A sapphire piston, 9.5 mm thick, meters samples at up to 2 mm/s and holds 600 bar while at rest. We need the bush that guides it just behind its seal.

Take the joint between metering head and spring housing as datum. The head has a 14 mm bore, 5 deep, with a short lead-in cone at its mouth. A PTFE lip seal, 9.5 x 14 x 3, fills the inner 3 mm. The aluminium spring housing has a 14 mm pocket, also 5 deep, and behind it a 10.3 mm passage for the piston. The bush fills what is left between seal and pocket floor.

Two screws with clearance hold the head, so nothing else centres it on the housing. Water and organic solvents may seep past. 3,000 a year.

The bush does three jobs, and the seal's load picks the material. At 600 bar the ring between 9.5 and 14 mm pushes with 83 mm² x 60 = 5 kN. The bush passes that to the pocket's floor over about 57 mm², which is 87 N/mm². A plastic bush would creep; phosphor bronze carries it and runs well on sapphire.

Its bore is 9.6 mm. That leaves 0.05 mm round the piston, a gap too narrow for the PTFE to be squeezed into easily, where the housing's own passage would leave 0.4.

Outside it measures 13.97 mm and is 7 long, so 5 mm sit in the pocket and 2 in the head. That bridges the joint and centres the head to a few hundredths. Chamfers of 0.3 mm at both ends help it in. Turned from bar, it needs no further work.

The part in build123d (millimetres):

```python
"""Metering guide, drawn along z from the pocket's floor toward the head; the joint between the two lies at z = 5."""

from build123d import *

GRIP = 0.03
METER_PISTON_D = 9.5
METER_SEAL_D = 14
ADD = Mode.ADD


def outline(*corners):
    """A closed sketch through corners (u, v) or (u, v, radius)."""
    with BuildSketch() as sketch:
        with BuildLine():
            for k, corner in enumerate(corners):
                after, second = corners[(k + 1) % len(corners)], corners[(k + 2) % len(corners)]
                if after[2:] == ("arc",):
                    ThreePointArc(corner[:2], after[:2], second[:2])
                elif corner[2:] != ("arc",):
                    Line(corner[:2], after[:2])
        make_face()
        for u, v, r in (c for c in corners if c[2:] not in ((), ("arc",), (0,))):
            fillet(sketch.vertices().sort_by_distance((u, v, 0))[0], r)
    return sketch.sketch


def spun(*profile):
    """A profile of (diameter, z) revolved about z."""
    with BuildPart() as feature:
        revolve(Plane.XZ * outline(*[(d / 2, *rest) for d, *rest in profile]), Axis.Z)
    return feature.part


def turned(*profile, mode=ADD):
    add(spun(*profile), mode=mode)


bore = METER_PISTON_D + 0.1
outside = METER_SEAL_D - GRIP
length = 7
edge = 0.3

with BuildPart() as tube:
    turned((bore, 0), (outside - 2 * edge, 0), (outside, edge), (outside, length - edge), (outside - 2 * edge, length), (bore, length))

result = tube.part
```
